Customers bolt their tools to this part, the end of a 3 kg robot arm. Its face is ISO 9409-1-50-4-M6: 63 across, a 31.5 recess, four M6 on a 50 circle and a 6 H7 pin hole on the same circle, midway between two of them. Depths below count from that face.

At the back it fits over the last joint's spigot, 53.56 across from 33.05 to 40.05 deep, and ends at 40.05. Eight radial M2.5 countersunk screws hold it at 36.55, every 45° from 22.5°. A sealing band covers them; its seat is 58.8 across. Parts of the joint reach in as far as 27.5.

Inside goes a round circuit board, 51 across, with M2.5 screws 22 either side of the middle and solder points up to 2 high underneath, within radius 18. An M8 x 0.5 panel socket sits 20.5 deep, on the pin hole's side. The joint turns with up to 12 N m. No dust or splashes may get in through the face. 3,000 a year.

Nearly every surface is round, so the flange is turned from 6061-T6 bar as a cup; the face's holes and the socket's flat are milled.

To keep splashes out, nothing breaks through the face. The M6 threads are 9.5 deep, with drilled ends at 11.1, so the material round them is 13.5 thick. Its back is the ledge that the board screws to. In the middle the cup is hollowed on to a depth of 11, which gives the solder points 2.5 mm and leaves a 4.5 mm floor behind the recess.

From the ledge back, one straight bore of 53.6 serves both the board and the joint's spigot, with 0.04 play. The wall there is 4.7 mm, and 2.6 under the band, enough to sink the M2.5 heads.

The socket needs a flat to seal on, so 1.5 mm is milled off the side. That leaves 3.2 mm of wall for its fine thread.

The part in CadQuery (millimetres):

```python
"""Tool flange."""

import math
import cadquery as cq

WRIST_2_OFFSET = 85.35
TOOL_OFFSET = 81.9
PITCH = {2.5: 0.45, 6: 1}
CLEARANCE = {2.5: 2.9}
SUNK_HEAD = {2.5: (5.6, 1.5)}  # ISO 10642: head, key
LEAD_IN = 0.4
REAM_STOCK = 0.2
REAM_RUN_OUT = 0.7

R = 31  # at the seams
PORT_Z = WRIST_2_OFFSET - 40
SEAM = 7  # length of the sleeve under the band
SEAM_SCREW = (2.5, 6, 8)  # thread, length, count
GROOVE = 1.6
SLEEVE_WALL = 2.6
SCREW_SINK = 0.2
SLEEVE_R = R - GROOVE
SPIGOT_R = SLEEVE_R - SLEEVE_WALL

TOOL_L, TOOL_FLOOR, TOOL_LEDGE, TOOL_WELL_R = TOOL_OFFSET - PORT_Z, 11, 13.5, 18.5
TOOL_D, TOOL_RECESS, TOOL_RECESS_DEPTH, TOOL_CIRCLE, TOOL_DOWEL = 63, 31.5, 6.5, 50, 6  # ISO 9409-1-50-4-M6
TOOL_SOCKET_Z = -20.5
TOOL_SOCKET_R = 30
TOOL_SOCKET_D = 8
TOOL_FLAT = 14
TOOL_BOARD_SCREWS = [(-22, 0), (22, 0)]


def polar(r, degrees):
    return r * math.cos(math.radians(degrees)), r * math.sin(math.radians(degrees))


def circle_of(d, count, start=0):
    return [polar(d / 2, start + 360 * k / count) for k in range(count)]


def radial(r, degrees, z=0):
    """A place on a cylinder, with its z pointing outward."""
    x, y = polar(r, degrees)
    return cq.Plane(origin=(x, y, z), xDir=(0, 0, 1), normal=(x, y, 0))


def drill(body, plane, points, d, depth):
    return body.copyWorkplane(cq.Workplane(plane)).pushPoints(points).hole(d, depth)


def tap_drill_depth(d, depth):
    return depth + 1.6 * PITCH[d]


def tap(body, plane, points, d, depth):
    body = drill(body, plane, points, d, depth)
    return drill(body, plane, points, d - PITCH[d], tap_drill_depth(d, depth))


def ream(body, plane, points, d, depth):
    """A blind reamed hole, drilled a little deeper."""
    body = drill(body, plane, points, d, depth)
    return drill(body, plane, points, round(d - REAM_STOCK, 1), depth + REAM_RUN_OUT)


def countersink_seam(body, z):
    d, _, count = SEAM_SCREW
    rise = SCREW_SINK + 0.05
    mouth = SUNK_HEAD[d][0] + 2 * rise
    for k in range(count):
        place = radial(SLEEVE_R - SCREW_SINK + rise, 360 * (k + 0.5) / count, z)
        body = (
            body.copyWorkplane(cq.Workplane(place))
            .pushPoints([(0, 0)])
            .cskHole(CLEARANCE[d], mouth, 90, SLEEVE_WALL + 1 + rise)
        )
    return body


TOOL_FACE = cq.Plane.named("XY")
TOOL_SOCKET = cq.Plane(origin=(0, TOOL_SOCKET_R, TOOL_SOCKET_Z), xDir=(1, 0, 0), normal=(0, 1, 0))
TOOL_BOARD = cq.Plane(origin=(0, 0, -TOOL_LEDGE), xDir=(1, 0, 0), normal=(0, 0, -1))

r = TOOL_D / 2
shoulder, end = SEAM / 2 - TOOL_L, -SEAM / 2 - TOOL_L
flange = (
    cq.Workplane("XZ")
    .polyline([
        (0, -TOOL_RECESS_DEPTH),
        (TOOL_RECESS / 2, -TOOL_RECESS_DEPTH),
        (TOOL_RECESS / 2, -LEAD_IN),
        (TOOL_RECESS / 2 + LEAD_IN, 0),
        (r - 0.8, 0),
        (r, -0.8),
        (r, shoulder + 0.5),
        (r - 0.5, shoulder),
        (SLEEVE_R, shoulder),
        (SLEEVE_R, end),
        (SPIGOT_R + LEAD_IN, end),
        (SPIGOT_R, end + LEAD_IN),
        (SPIGOT_R, -TOOL_LEDGE),
        (TOOL_WELL_R, -TOOL_LEDGE),
        (TOOL_WELL_R, -TOOL_FLOOR),
        (0, -TOOL_FLOOR),
    ])
    .close()
    .revolve(360, (0, 0, 0), (0, 1, 0))
)
flange = tap(flange, TOOL_FACE, circle_of(TOOL_CIRCLE, 4, 45), 6, 9.5)  # ISO 9409-1-50-4-M6
flange = ream(flange, TOOL_FACE, [(0, TOOL_CIRCLE / 2)], TOOL_DOWEL, 7)
flange = flange.cut(cq.Workplane(TOOL_SOCKET).rect(TOOL_D, TOOL_FLAT).extrude(5))
flange = drill(flange, TOOL_SOCKET, [(0, 0)], TOOL_SOCKET_D, 6)  # M8 x 0.5
flange = tap(flange, TOOL_BOARD, TOOL_BOARD_SCREWS, 2.5, 5.2)
flange = countersink_seam(flange, -TOOL_L)

result = flange
```
